Every kilogram of this forearm member loads a robot's elbow and shoulder. Measure forward from its rear joint face.

- Rear: a hub with a 126 bore, ten M8 threads on a 144 circle and an 8 mm dowel on top at radius 72.
- Front, at 525: a wrist with a 72 bore, eight M8 threads on a 108 circle and a dowel on top at radius 54. In that bore lies a 72 mm bearing. Its outer ring's face is 12 beyond the joint and must be clamped; its inner ring is 43 across.
- Top: accessories with feet 12 wide, each held by one M6 screw, stand 52 above the axis at 140 and 452. They mustn't twist.

A 35 mm shaft turns inside. Peaks are 2,700 N m of bending at the rear and 500 N m of torque. Screws go in from the tube's side of each joint. 300 a year.

Two flanges, two bosses and a long bore suit a casting: A356 round one core, treated to T6 before any cut.

The tube tapers from 92 at the rear to 88 in front, with walls of 10 to 11 over most of its length. At the rear its section modulus is about 50,800 mm³, so 2,700 N m gives 53 MPa. The blend into the rear flange has a 14 radius.

The rear flange is 162 across and 16 thick, the front one 126 and 14. Their backs are milled, because the screw heads bear there. The rear spigot is 6 long. The front one is 11.8 long, and its 58 bore stays clear of the inner ring. A spigot of 12 only touches a bearing of full width: a bearing may be 0.12 narrower, and its outer ring is then loose by as much. The shorter one leaves a gap of 0.2 to 0.32, by the bearing's width. A shim ring, 58 inside and 71.5 outside, fills the gap measured at assembly, with 0.01 to 0.03 of nip, and so clamps the outer ring.

Each top boss has a slot 12.4 wide with its floor at 52. The slot's sides stop a foot from turning on its single M6. Each end is milled with the tube standing, so flange face, spigot and holes agree.

The model, in CadQuery:

```python
"""Forearm tube, along x. Forward is -x and up is +z; the rear joint face lies at x = -305."""

import math
import cadquery as cq

FOREARM_LENGTH = 1160  # from the elbow's axis, at x = 0, to the wrist centre
STOCK = 3
MILLED_FIT = 0.1
DRILL_POINT = 140
PITCH = {6: 1}
TAP_DRILL = {6: 5}
CLEARANCE = {8: 9}


def blind_hole(d, depth, pilot, end):
    """A tapped or reamed hole with its pilot drill's tip, down from the origin."""
    tip = pilot / 2 / math.tan(math.radians(DRILL_POINT / 2))
    return (
        cq.Workplane("XZ")
        .polyline([(0, 0), (d / 2, 0), (d / 2, -depth), (pilot / 2, -depth), (pilot / 2, -end), (0, -end - tip)])
        .close()
        .revolve(360, (0, 0, 0), (0, 1, 0))
    )


def reamed(d, depth):
    return blind_hole(d, depth, d - 0.2, depth + 1.5)


def tapped(m, depth):
    return blind_hole(m, depth, TAP_DRILL[m], depth + 3 * PITCH[m])


HUB_FRONT = -305
HUB_BORE = 126
WRIST_REAR = 330  # from the wrist centre
INPUT_BEARING, INPUT_BEARING_LEVEL = (30, 72, 19), 299  # 6306
TUBE_FRONT = WRIST_REAR - FOREARM_LENGTH
SHIM_GAP = 0.2  # to a bearing of full width; one may be 0.12 narrower, so a shim ring is chosen at assembly
TUBE_NOSE = INPUT_BEARING_LEVEL + INPUT_BEARING[2] + SHIM_GAP - FOREARM_LENGTH  # it clamps the bearing's outer ring through the shim
TUBE_D, TUBE_BORE = (88, 92), 70  # front and rear
REAR_FLANGE, FRONT_FLANGE = (162, 16), (126, 14)
GUIDE_X, GUIDE_LEVEL, GUIDE_THICK = (-445, -757), 52, 12  # two bosses: one carries the hose guide, the other is the user's, and closed by a screw

rear, front = HUB_FRONT - REAR_FLANGE[1], TUBE_FRONT + FRONT_FLANGE[1]
nose_r = (INPUT_BEARING[1] - MILLED_FIT) / 2
hub_r = (HUB_BORE - MILLED_FIT) / 2

# Tube with its flanges and spigots
part = (
    cq.Workplane("XY")
    .polyline([
        (TUBE_NOSE, 0), (TUBE_NOSE, nose_r), (TUBE_FRONT, nose_r),
        (TUBE_FRONT, FRONT_FLANGE[0] / 2), (front + 2, FRONT_FLANGE[0] / 2),
        (front + 4, TUBE_D[0] / 2), (rear - 6, TUBE_D[1] / 2),
        (rear - 2, REAR_FLANGE[0] / 2), (HUB_FRONT, REAR_FLANGE[0] / 2),
        (HUB_FRONT, hub_r), (HUB_FRONT + 6, hub_r), (HUB_FRONT + 6, 0),
    ])
    .close()
    .revolve(360, (0, 0, 0), (1, 0, 0))
)
for d, r in zip(TUBE_D, (3, 14)):
    part = part.edges("%CIRCLE").filter(lambda e: abs(e.radius() - d / 2) < 0.01).fillet(r)

# Guide bosses
boss = (
    cq.Workplane("XZ")
    .polyline([(0, 38), (12, 38), (10.5, GUIDE_LEVEL + STOCK), (0, GUIDE_LEVEL + STOCK)])
    .close()
    .revolve(360, (0, 0, 0), (0, 1, 0))
)
for x in GUIDE_X:
    part = part.union(boss.translate((x, 0, 0)))

# Room inside the tube
room = (
    cq.Workplane("XY")
    .polyline([
        (TUBE_NOSE - 62, 0), (TUBE_NOSE - 60, 29), (TUBE_FRONT + 10, 29),
        (TUBE_FRONT + 40, TUBE_BORE / 2 - 1), (HUB_FRONT + 70, TUBE_BORE / 2), (HUB_FRONT + 72, 0),
    ])
    .close()
    .revolve(360, (0, 0, 0), (1, 0, 0))
)
part = part.cut(room)

# behind the flanges, for the screws' heads
rear_seat = cq.Workplane("YZ", origin=(rear, 0, 0)).circle(REAR_FLANGE[0] / 2 + 2).circle(128 / 2).extrude(-6)
front_seat = cq.Workplane("YZ", origin=(front, 0, 0)).circle(FRONT_FLANGE[0] / 2 + 2).circle(94 / 2).extrude(6)
part = part.cut(rear_seat).cut(front_seat)

# Clearance holes for screws, and a dowel hole in each flange
rear_holes = (
    cq.Workplane("YZ", origin=(HUB_FRONT, 0, 0))
    .polarArray(72, 0, 360, 10)
    .circle(CLEARANCE[8] / 2)
    .extrude(-(REAR_FLANGE[1] + STOCK))
)
front_holes = (
    cq.Workplane("YZ", origin=(TUBE_FRONT, 0, 0))
    .polarArray(54, 22.5, 360, 8)
    .circle(CLEARANCE[8] / 2)
    .extrude(FRONT_FLANGE[1] + STOCK)
)
rear_dowel = reamed(8, 11).rotate((0, 0, 0), (0, 1, 0), 90).translate((HUB_FRONT, 0, 72))
front_dowel = reamed(8, 9).rotate((0, 0, 0), (0, 1, 0), -90).translate((TUBE_FRONT, 0, 54))
part = part.cut(rear_holes).cut(rear_dowel).cut(front_holes).cut(front_dowel)

# Slots that keep a guide from turning, and the screw holes in them
slot = cq.Workplane("XY").box(GUIDE_THICK + 0.4, 44, 4, centered=(True, True, False))
for x in GUIDE_X:
    part = part.cut(slot.translate((x, 0, GUIDE_LEVEL)))
    part = part.cut(tapped(6, 10).translate((x, 0, GUIDE_LEVEL)))

result = part
```
